When a child presses a panel in a toy robot's forearm, three claw fingers open together. You design the piece that links them. The datum is the wrist axis, in the plane of the finger pivots; up is toward the elbow.

- The panel carries a cam plate, 1.6 mm thick, with a sloping slot 3.2 mm wide. With the claw shut, the slot needs something to push on 45.5 mm up. It drives your part down by 4.8 mm.
- Two ribs of the forearm guide it in openings of 12.3 × 3.3 mm, 12.3 and 28.1 mm up. Two more take the backward push of the sloping slot: they stand 1.6 mm behind the axis and 3.6 mm to each side of it, from 37.7 to 48.5 mm up.
- Each finger has a round heel, 4 mm thick, 13 mm from the axis and 6 mm up. It moves down with your part and 1.6 mm inward.
- A spring, 11 mm across, pushes up from below with 4.7 to 8.8 N. Its upper end is 0.9 mm up.
- The wrist is a bowl, 14.2 mm in inside radius 1.7 mm below the datum and 12.5 mm at 3.9 below.

60,000 a year, no grease on the fingers.

One moulded piece can do all of this: a flat blade above and a spool below. Acetal slides on the ABS guides without much friction.

The blade is 12 × 3 mm, which leaves 0.15 mm of play each side in the guides. Its top is forked by a slot 2.4 mm wide, so the cam plate passes through, and a round 3 mm cross bar joins the fork 45.5 mm up. The cam pushes on this bar in the middle of the blade, so it doesn't twist it.

The spool's groove is 4.2 mm high and takes the 4 mm heels. All three fingers must move together, and the heels are free to slide inward as they swing. The flanges are 3 mm thick and 13.7 mm in radius, just beyond the heels' centres.

At the bottom of the stroke a square-edged lower flange would strike the bowl, which is only 12.5 mm in radius there, so its edge is bevelled. The spring bears on its underside. The mould parts in the plane of the blade.

The part in CadQuery (millimetres):

```python
"""Claw slider. A blade with a cross bar at its top, over a spool whose groove takes the fingers' heels.
z = 0 is at the elbow, 103.5 mm above the brief's datum; the finger pivots lie at FINGER_Z."""

import cadquery as cq

FINGER_Z = -103.5
DRAFT = 0.6
DEEP = 48
SLIDER_TOP, SLIDER_W, SLIDER_T, SPOOL_R, SPOOL_T = -58, 12, 3, 13.7, 3
CAM_T = 1.6
CAM_Z = (-67.6, -51)
HEEL, HEEL_D = (-10, 6), 4

HEEL_Z = FINGER_Z + HEEL[1]

groove = HEEL_D / 2 + 0.1
slider = (
    cq.Workplane("YZ", origin=(0, 0, (SLIDER_TOP + HEEL_Z - groove) / 2))
    .slot2D(SLIDER_TOP - HEEL_Z + groove + SLIDER_T, SLIDER_T, 90)
    .extrude(SLIDER_W / 2, both=True)
)
window = cq.Workplane("XY", origin=(0, 0, CAM_Z[0] - 4.2)).box(
    CAM_T + 0.8, SLIDER_T, SLIDER_TOP - CAM_Z[0] + 4.2, centered=(True, True, False)
)
bar = (
    cq.Workplane("YZ", origin=(0, 0, SLIDER_TOP))
    .circle(SLIDER_T / 2)
    .extrude((CAM_T + 0.8) / 2, both=True)
)
slider = slider.cut(window).union(bar)

low = HEEL_Z - groove - SPOOL_T
spool = (
    cq.Workplane(cq.Plane(origin=(0, 0, 0), xDir=(3, 4, 0), normal=(4, -3, 0)))
    .polyline([
        (0, low - 1),
        (SPOOL_R - SPOOL_T - 0.5, low - 1),
        (SPOOL_R, low + SPOOL_T - 0.8),
        (SPOOL_R, SLIDER_TOP),
        (0, SLIDER_TOP),
    ])
    .close()
    .revolve(360, (0, 0), (0, 1))
)  # bevelled, to go down into the bowl
for s in (1, -1):
    flange = (
        cq.Workplane("XZ", origin=(0, 0, HEEL_Z + s * (groove + SPOOL_T / 2)))
        .rect(2 * DEEP, SPOOL_T)
        .extrude(SPOOL_R + 1, taper=DRAFT)
        .mirror("XZ", union=True)
    )
    slider = slider.union(flange.intersect(spool))

result = slider
```
